Before a worker can lead a robot by its grip, the thumb must press a key in the grip's side. The key only asks for hand guiding: a separate three-position enabling switch, plugged into the robot's base, keeps the worker safe. Design that key.

- Distances run outward from the edge of a circuit board in the grip, along the key's axis.
- On the axis, the grip's wall begins at about 4.9 mm and ends at about 7.3 mm. The grip is round and widens upward, so 7 mm off the axis the wall begins at about 3.5 mm low on each side, and at about 7.7 mm at the top. The key works in a round 12 mm window in it.
- A small side-push switch stands at the board's edge, on the same axis. It must not be pressed at rest. The board is 1.6 mm thick, and its top lies 0.9 mm below the axis.
- The key has to be felt without looking, spring back by itself and stay in when pulled.
- Dust and splashes must stay out of the window (IP54).
- It is put in from inside, before the board. Hands, sweat and cleaner reach it daily.

Key, spring and seal can be one piece if the material is elastic, so it is pressed in silicone, which stands sweat and cleaner. Every face is round about one axis and none is undercut, so a two-plate mould is enough.

The body is 12.3 mm across in the 12 mm window, and this slight squeeze seals it. Its crown stands about 2.7 mm out of the grip, where a thumb finds it.

A skirt 14 mm wide and 4 mm deep can't pass the window. It is caught between wall and board edge on each side of the plunger, so the key needs no fixing. But the board backs it only from 0.9 to 2.5 mm below the axis. Above and below that it has no board behind it, and its upper half lies up to 3.9 mm clear of the wall. Try on the first samples that neither a pull nor a thumb high or low on the crown tips the key out of its seal.

In the middle hangs a plunger about 4 mm thick. A groove 1.6 mm wide round it leaves a thin web of crown, about 1.7 mm, that bends under the thumb and springs back. The plunger ends 0.7 mm outside the board's edge, so it rests clear of the board. But it reaches 1.9 mm below the axis, so the board's edge stops it after these 0.7 mm. Place the switch so that its button stands 0.5 mm out of the edge, and choose one that closes within 0.25 mm. Then 0.2 mm stays free at rest, and the switch closes 0.25 mm before the stop.

The model, in build123d:

```python
"""Enabling key. Its skirt is caught between the board's edge and the grip's wall; its crown gives, and the plunger works the side-push switch.
z runs outward along the key's axis. z = 0 lies 0.2 mm inside the board's edge, so a height here is 0.2 more than the distance from that edge."""

import math
from build123d import *

RUBBER_GRIP = 0.3
LEAD_IN = 0.5
ENABLE_R = 6


def chamfered(profile):
    """Corners (r, z) of a turned profile; a third number chamfers that corner."""
    points = []
    for before, (r, z, *size), after in zip(profile[-1:] + profile[:-1], profile, profile[1:] + profile[:1]):
        for other in (before, after) if size else ():
            share = size[0] / math.hypot(other[0] - r, other[1] - z)
            points.append((r + (other[0] - r) * share, z + (other[1] - z) * share))
        if not size:
            points.append((r, z))
    return points


def half_section(profile):
    with BuildSketch(Plane.XZ) as section:
        with BuildLine():
            Polyline(*chamfered(list(profile)), close=True)
        make_face()
    return section.sketch


def revolved(profile):
    with BuildPart() as solid:
        revolve(half_section(profile), Axis.Z)
    return solid.part


def tap_drill(holes):
    """Diameter and depth of the hole under a thread."""
    return round(holes.d - holes.pitch + 0.001, 2 if holes.d <= 3 else 1), holes.depth + (0 if holes.through else 3 * holes.pitch)


def bores(patterns):
    """The solids that hole patterns take out."""
    solids = []
    for h in patterns:
        r, mouth = h.d / 2, [(h.d / 2, 0)]
        if h.head:
            mouth = [(h.head[0] / 2, 0), (h.head[0] / 2, -h.head[1]), (r, -h.head[1])]
        if h.sink:
            mouth = [(h.sink / 2 + LEAD_IN, LEAD_IN), (mouth[0][0], mouth[0][0] - h.sink / 2), *mouth[1:]]
        floor = [(r, -h.depth)]
        if h.kind == "tap" and not h.through:
            core, depth = tap_drill(h)
            floor += [(core / 2, -h.depth), (core / 2, -depth)]
        tool = revolved([(0, mouth[0][1]), *mouth, *floor, (0, floor[-1][1])])
        solids += [h.at * Pos(x, y) * tool for x, y in h.spots]
    return solids


def turned_piece(profile, patterns=()):
    with BuildPart() as piece:
        revolve(half_section(profile), Axis.Z)
        if patterns:
            add(bores(patterns), mode=Mode.SUBTRACT)
    return piece.part


r = ENABLE_R + RUBBER_GRIP / 2

result = turned_piece([(0, 0.9), (1.9, 0.9), (2.2, 8.3), (3.8, 8.3), (4, 0), (ENABLE_R + 1, 0), (ENABLE_R + 0.9, 4), (r, 4), (r, 9.7, 1.2), (0, 10.2)])
```
